- Handle of a single-lever basin mixer: lifting gives flow, swinging sets temperature.
- Datum: the centre of the tap column's top face, which is 40 mm square. The spout points forward.
- It fits a square stem, 8 mm wide, whose top is 27 mm up. The stem tilts 25 degrees about a pivot 1 mm up, raising the lever's front, and swings 45 degrees each way.
- A fixed round cover, 32 mm in diameter and 7.5 mm high, surrounds the stem. The lever should cover it from above when down, and touch neither it nor the column at any setting.
- Worst load: 100 N at the tip, against the end of the lift.
- It must come off for service of the valve, without marks on view.
- Wet, soapy hands and bathroom cleaners.
- 3,000 a year.

Zinc die casting gives the hollow shape in one shot and takes polish and chrome well.

The top is a plate 40 mm wide and 3 mm thick, reaching 74 mm forward. With 100 N at the tip, the bending arm to the front wall is 54 mm: 5,400 / 60 = 90 MPa, which zinc bears.

Walls tapering from 3 to 2 mm hang from the plate to 5 mm above the column and screen the top of the cover from the front. A square heel would dip below the column's top at full lift, so the rear is cut away from 4 mm behind the axis, rising 9 mm. About 3 mm then stays clear.

An inner boss holds the stem in an 8.2 mm square socket, 15 mm deep. It ends 12 mm up, and at full lift just clears the cover.

An M4 grub screw in the boss grips the stem. A 5 mm hole in the front wall, thickened there, gives access, and a snap-in cap closes it.

The model, in CadQuery:

```python
"""Lever."""

import math

import cadquery as cq

DRAFT = 1
TAP_W = 40
TAP_EDGE_R = 1
DIE_R = 0.4
LEVER_Z, LEVER_TOP, LEVER_T, LEVER_REACH, HEEL_Y, HEEL_H = 5, 30, 3, 74, 4, 9
STEM = 8
STEM_PLAY = 0.2
BOSS_Z = 12
BOSS_FRONT = 10
GRUB_D = 4
GRUB_Z = 16
CAP_D = 8
CAP_HOLE = 5
CAP_SEAT = 5


def rounds(y, d, length):
    """A flat-bottomed hole along +Y that starts at y, at the height of the grub screw."""
    return cq.Workplane("XZ", origin=(0, y, GRUB_Z)).circle(d / 2).extrude(-length)


def drafted(width, height, r, depth, draft, y=0):
    """A block that hangs from the underside of the lever and narrows downwards by the draft."""

    def section(grow):
        sketch = cq.Sketch().rect(width + 2 * grow, height + 2 * grow)
        return sketch.vertices().fillet(r + grow).reset() if r else sketch

    low = section(-depth * math.tan(math.radians(draft))).moved(cq.Location((0, 0, -depth)))
    return (
        cq.Workplane("XY", origin=(0, y, LEVER_TOP - LEVER_T))
        .placeSketch(section(0), low)
        .loft(ruled=True)
    )


def lever_blank():
    """The lever as die cast."""
    half, under = TAP_W / 2, LEVER_TOP - LEVER_T
    inside = TAP_W - 2 * LEVER_T
    boss_l = BOSS_FRONT + STEM / 2 + LEVER_T
    pad_l = CAP_SEAT - 1

    # the heel clears the body when the lever is lifted
    heel = (
        cq.Workplane("YZ")
        .polyline([(HEEL_Y, LEVER_Z), (half, LEVER_Z), (half, LEVER_Z + HEEL_H)])
        .close()
        .extrude(half, both=True)
    )
    boss = drafted(
        STEM + 2 * LEVER_T, boss_l, 1.5, under - BOSS_Z, 1.5 * DRAFT, y=boss_l / 2 - BOSS_FRONT
    )
    # pad that seats the cap
    pad = drafted(CAP_D + 1, pad_l, 1, under - BOSS_Z, 1.5 * DRAFT, y=1 - half + pad_l / 2)
    # socket for the cartridge's 8 mm square stem
    socket = drafted(STEM + STEM_PLAY, STEM + STEM_PLAY, 0, under, -0.6 * DRAFT)
    plate = (
        cq.Workplane("XY", origin=(0, (half - LEVER_REACH) / 2, under))
        .rect(TAP_W, LEVER_REACH + half)
        .extrude(LEVER_T)
        .edges("|Z")
        .fillet(1.5)
    )

    return (
        drafted(TAP_W, TAP_W, 1.5, under - LEVER_Z, DRAFT)
        .cut(heel)
        .cut(drafted(inside, inside, 1.5, under, -1.5 * DRAFT))
        .union(boss)
        .union(pad)
        .cut(socket)
        .union(plate)
        .faces(">Z")
        .edges()
        .fillet(TAP_EDGE_R)
        .faces("|Z")
        .filter(lambda roof: roof.innerWires() and roof.Center().z > BOSS_Z)
        .edges()
        .fillet(DIE_R)
    )


result = (
    lever_blank()
    .cut(rounds(-TAP_W / 2, CAP_HOLE, CAP_SEAT + 1))
    .cut(rounds(-BOSS_FRONT, GRUB_D, BOSS_FRONT))
)
```
